- Houses the batteries and electronics on the back of a walking exoskeleton. Indoor use.
- Datum: the middle of the bottom edge on the wearer's side. X across, Y up, Z away from the wearer.
- Two packs, 70 × 132 × 38 mm, 720 g each, centred at X ±62.3, Y 95. A holding plate presses on them from Z 42, through 3 mm foam pads squeezed to 2 mm, on 30 mm standoffs at X 0, Y 60 and 124.
- Main board 140 × 94, centred at (-18, 215), M3 screws at ±65, ±42 and (-8, -20) from its centre. Computer board 30 × 65 at (72, 216), M2.5 screws at ±11.5, ±29.
- A load-bearing back plate (M5) and a lid (M4) fasten from opposite sides at X ±89, Y 11 and 279. The lid seats at Z 50.
- Bottom: two M10 cable glands at X ±11, Z 37.
- Top, at Z 32: 16 mm controls at X -45 and 0, a 12 mm socket at X 45.
- Needed: 60 a year.

At 60 a year a mould is out. A folded box would need separate threaded corners and posts. Milling from 6061 plate gives the tray, bosses and corner blocks in one piece.

The case is 200 × 290 × 50 mm with a 2 mm floor and 2 mm side and top walls. The packs' outer edges lie at X ±97.3, just inside the walls at ±98. The bottom wall is 6 mm thick, to give the gland threads some length.

The four corners stay solid. Each takes an M5 thread 15 mm deep from the wearer's side and an M4 thread 12 mm deep from the lid side, so plate and lid never share a screw.

Low fences, 7 mm above the floor, locate the packs. The boards stand on bosses whose tops are at Z 9. Two thicker posts end at Z 12, so 30 mm standoffs bring the holding plate to Z 42.

CAD program (CadQuery, mm):

```python
"""Back case. X across, Y up, Z back."""

import cadquery as cq


def grid(xs, ys):
    return [(x, y) for x in xs for y in ys]


CASE_WIDTH = 200
CASE_HEIGHT = 290
CASE_DEPTH = 50
CASE_WALL = 2
CASE_R = 16
CASE_SCREWS, CASE_GLANDS, GLAND_Z, PANEL_Z = grid((-89, 89), (11, 279)), (-11, 11), 37, 32
PANEL = {"Power button": (-45, 16), "Emergency stop": (0, 16), "Charge socket": (45, 12)}             # place and hole
PACK_SIZE = (70, 132, 38)
PACKS = [(-62.3, 95), (62.3, 95)]
PACK_POSTS = [(0, 60), (0, 124)]
POST_Z = 12
MAIN_AT = (-18, 215)
MAIN_SCREWS = grid((-65, 65), (-42, 42)) + [(-8, -20)]
BOSS_Z = 9
COMPUTER_AT, COMPUTER_SCREWS = (72, 216), grid((-11.5, 11.5), (-29, 29))


def pins(spots, d, start, end, about=(0, 0)):
    """Upright cylinders from start to end, their spots measured from about."""
    return cq.Workplane("XY", origin=(*about, start)).pushPoints(spots).circle(d / 2).extrude(end - start)


def case_room():
    """The inside of the back case; its corners stay solid for the screws."""
    x, low, high, corner = CASE_WIDTH / 2 - CASE_WALL, 6, CASE_HEIGHT - CASE_WALL, 23
    points = [(corner - x, low), (x - corner, low), (x, low + corner - 3), (x, high - corner), (x - corner, high), (corner - x, high), (-x, high - corner), (-x, low + corner - 3)]
    return cq.Sketch().polygon(points + points[:1]).vertices().fillet(9)


case = (
    cq.Workplane("XY")
    .box(CASE_WIDTH, CASE_HEIGHT, CASE_DEPTH, centered=(True, False, False))
    .edges("|Z")
    .fillet(CASE_R)
)
case = case.cut(
    cq.Workplane("XY", origin=(0, 0, CASE_WALL)).placeSketch(case_room()).extrude(CASE_DEPTH - CASE_WALL)
)

w, h = PACK_SIZE[0] / 2 + 1.7, PACK_SIZE[1] / 2 + 1.7
for x, y in PACKS:                                    # fences round the packs
    inner = x - w if x > 0 else x + w
    case = case.union(
        cq.Workplane("XY", origin=(0, 0, CASE_WALL))
        .pushPoints([(1.04 * x, y + h)])
        .slot2D(10 + 3, 3)
        .pushPoints([(x, y - h)])
        .slot2D(24 + 3, 3)
        .pushPoints([(inner, y)])
        .slot2D(32 + 3, 3, 90)
        .extrude(BOSS_Z - CASE_WALL)
    )

case = (
    case
    .union(pins(MAIN_SCREWS, 7, CASE_WALL, BOSS_Z, MAIN_AT))
    .union(pins(COMPUTER_SCREWS, 6, CASE_WALL, BOSS_Z, COMPUTER_AT))
    .union(pins(PACK_POSTS, 10, CASE_WALL, POST_Z))
    .cut(pins(MAIN_SCREWS, 3, 0, BOSS_Z, MAIN_AT))
    .cut(pins(COMPUTER_SCREWS, 2.5, 0, BOSS_Z, COMPUTER_AT))
    .cut(pins(PACK_POSTS, 4, 0, POST_Z))
    .cut(pins(CASE_SCREWS, 4, CASE_DEPTH - 12, CASE_DEPTH))
    .cut(pins(CASE_SCREWS, 5, 0, 15))
)

case = case.cut(
    cq.Workplane("XZ").pushPoints([(x, GLAND_Z) for x in CASE_GLANDS]).circle(10 / 2).extrude(-7)
)
for x, d in PANEL.values():
    case = case.cut(
        cq.Workplane("XZ", origin=(x, CASE_HEIGHT, PANEL_Z)).circle((d + 0.2) / 2).extrude(CASE_WALL + 1)
    )

result = case
```
